- First link of a small parallel-link robot arm, from shoulder to elbow, 142 mm between axes.
- Datum: shoulder axis and the arm's middle plane.
- Far side, shoulder: a drive flange, 25 mm across, with its face 15 mm out. It has four M2.5 threads on a 17 mm circle and a 4 mm stub in the middle, 7.5 mm long.
- Near side, shoulder: another drive's 4 mm stub turns in a 4 x 9 x 4 ball bearing, its outer face 11.5 mm out.
- Near side, within 50 mm of the shoulder: that drive's crank swings across the link, its inner face 12 mm out.
- Elbow: the forearm's lug, 11.2 mm wide over its lands, on a 4 mm axle in two flanged bearings 4 x 8 x 3. Their flanges bear on faces 8 mm out.
- Far side, within 35 mm of the elbow: a moving plate starts 9 mm out.
- A three-wire lead runs along the link and must stay clear of the rods on both sides.
- Drive torque 1.59 N m; every gram loads the shoulder motor.
- 20 a year.

The torque is small, so stiffness, weight and room for the lead decide the shape. I mill the link from one piece of 6061, tapering from 25 mm at the shoulder to 16 mm at the elbow.

A channel opens along its back and leaves side walls of 2.5 mm. Two such walls, about 24 mm high, carry 1.59 N m at under 4 MPa. The lead lies in this channel, out of the rods' way.

Toward the elbow the link narrows from 23 to 16 mm, so the moving plate passes with 1 mm to spare. The fork is 11.6 mm wide and its ears are 2.2 mm thick, bored 7.99 mm for the bearings.

At the shoulder a 25 mm boss reaches out to the drive flange. Four long M2.5 screws go in from the near side, their heads sunk 5.8 mm, around the 8.99 mm seat of the small bearing. That way a key reaches them before the second drive goes on.

CAD program (build123d, mm):

```python
"""Upper arm."""

import math
from build123d import *

def polar(length, angle, start=(0, 0)):
    return (start[0] + length * math.cos(math.radians(angle)), start[1] + length * math.sin(math.radians(angle)))


CLEAR = {2: 2.4, 2.5: 2.9, 3: 3.4, 4: 4.5, 5: 5.5}
LEAD = 0.3  # lead-in chamfer of seats and shaft ends
PRESS = 0.01  # comes off the seat of a bearing's outer ring, M7
INNER_BEARING, OUTER_BEARING = (10, 19, 5), (8, 16, 5)  # 6800 and 688
FLANGE_W = 15
FLANGE_D = 25
FLANGE_SCREWS, ARM_SCREW_SINK = [polar(8.5, 45 + 90 * k) for k in range(4)], 5.8
ARM_BEARING = (4, 9, 4)  # 684
UPPER_L = 142
PIVOT_BEARING = (4, 8, 3)
INNER_SEAT, OUTER_SEAT, ARM_SEAT, PIVOT_SEAT = (size[1] - PRESS for size in (INNER_BEARING, OUTER_BEARING, ARM_BEARING, PIVOT_BEARING))
LAND_D = 5.6
LAND_H = 1.2
UPPER_HALF, NECK_HALF, ELBOW_D, UPPER_WALL, FORK_HALF, FORK_DEPTH = 11.5, 8, 16, 2.5, 5.8, 20
NEAR_RAMP, FAR_RAMP, CHANNEL_START, CHANNEL_FLOOR = (108, 122), (96, 106), 17, -6.5
UP = (0, 0, 1)
DOWN = (0, 0, -1)
ON_BASE = (Align.CENTER, Align.CENTER, Align.MIN)


def level(z):
    return Plane.XY.offset(z)


def at(spots, z):
    return [(x, y, z) for x, y in spots]


def turned(outline):
    """A body of revolution about Z, from the (radius, z) corners of its section."""
    with BuildPart() as body:
        with BuildSketch(Plane.XZ):
            Polygon(*outline, align=None)
        revolve(axis=Axis.Z)
    return body.part


def holes(points, way, *steps, lead=0):
    """Stepped holes that go in at the points along way; steps are (diameter, depth), lead is the chamfer of the mouth."""
    r = steps[0][0] / 2
    outline, top = [(0, 0)] + [(r + lead, 0)] * bool(lead), lead
    for d, depth in steps:
        outline += [(d / 2, top), (d / 2, depth)]
        top = depth
    cutter = turned(outline + [(0, top)])
    with Locations(*[Plane(p, z_dir=way).location for p in points]):
        add(cutter, mode=Mode.SUBTRACT)


def lands(points, way, d=LAND_D, h=LAND_H):
    """Round bosses that rise from the points along way; here the one that meets the drive flange."""
    with Locations(*[Plane(p, z_dir=way).location for p in points]):
        Cylinder(d / 2, h, align=ON_BASE)


def lever(a, da, b, db):
    """Two circles and their common tangents."""
    span, turn = math.dist(a, b), math.degrees(math.atan2(b[1] - a[1], b[0] - a[0]))
    flank = math.degrees(math.acos((da - db) / 2 / span))
    with BuildSketch() as outline:
        with BuildLine():
            ThreePointArc(polar(da / 2, turn + flank, a), polar(da / 2, turn + 180, a), polar(da / 2, turn - flank, a))
            Line(polar(da / 2, turn - flank, a), polar(db / 2, turn - flank, b))
            ThreePointArc(polar(db / 2, turn - flank, b), polar(db / 2, turn, b), polar(db / 2, turn + flank, b))
            Line(polar(db / 2, turn + flank, b), polar(da / 2, turn + flank, a))
        make_face()
    return outline.sketch


with BuildPart() as arm:
    with BuildSketch(level(-UPPER_HALF)):
        add(lever((0, 0), FLANGE_D, (UPPER_L, 0), ELBOW_D))
    extrude(amount=2 * UPPER_HALF)
    lands([(0, 0, -UPPER_HALF)], DOWN, FLANGE_D, FLANGE_W - UPPER_HALF)
    with BuildSketch(Plane.XZ):
        for s, (wide, narrow) in ((1, NEAR_RAMP), (-1, FAR_RAMP)):
            Polygon(*[(wide, s * UPPER_HALF), (narrow, s * NECK_HALF), (UPPER_L + ELBOW_D, s * NECK_HALF), (UPPER_L + ELBOW_D, s * UPPER_HALF)][::s], align=None)
    extrude(amount=FLANGE_D, both=True, mode=Mode.SUBTRACT)
    with BuildSketch(Plane.XZ):
        with Locations((UPPER_L, 0)):
            RectangleRounded(2 * FORK_DEPTH, 2 * FORK_HALF, 4.5)
    extrude(amount=FLANGE_D, both=True, mode=Mode.SUBTRACT)
    with BuildSketch(Plane.XZ.offset(-CHANNEL_FLOOR)):  # open to the back, for the servo's lead
        with Locations((CHANNEL_START, 0)):
            RectangleRounded(FAR_RAMP[0] - CHANNEL_START, 2 * (UPPER_HALF - UPPER_WALL), 4.5, align=(Align.MIN, Align.CENTER))
            Rectangle(UPPER_L - CHANNEL_START, 8, align=(Align.MIN, Align.CENTER))
        with Locations((UPPER_L / 2, 0)):
            Rectangle(UPPER_L / 2, 2 * FORK_HALF, align=(Align.MIN, Align.CENTER))
    extrude(amount=-FLANGE_D, mode=Mode.SUBTRACT)
    for s in (-1, 1):
        holes([(UPPER_L, 0, s * NECK_HALF)], (0, 0, -s), (PIVOT_SEAT, NECK_HALF), lead=LEAD)
    holes([(0, 0, UPPER_HALF)], DOWN, (ARM_SEAT, ARM_BEARING[2]), (ARM_BEARING[1] - 2, ARM_BEARING[2] + 1), lead=LEAD)
    holes([(0, 0, -FLANGE_W)], UP, (ARM_BEARING[0] + 0.05, FLANGE_W + UPPER_HALF), lead=LEAD)
    holes(at(FLANGE_SCREWS, UPPER_HALF), DOWN, (5, ARM_SCREW_SINK), (CLEAR[2.5], UPPER_HALF + FLANGE_W))

result = arm.part
```
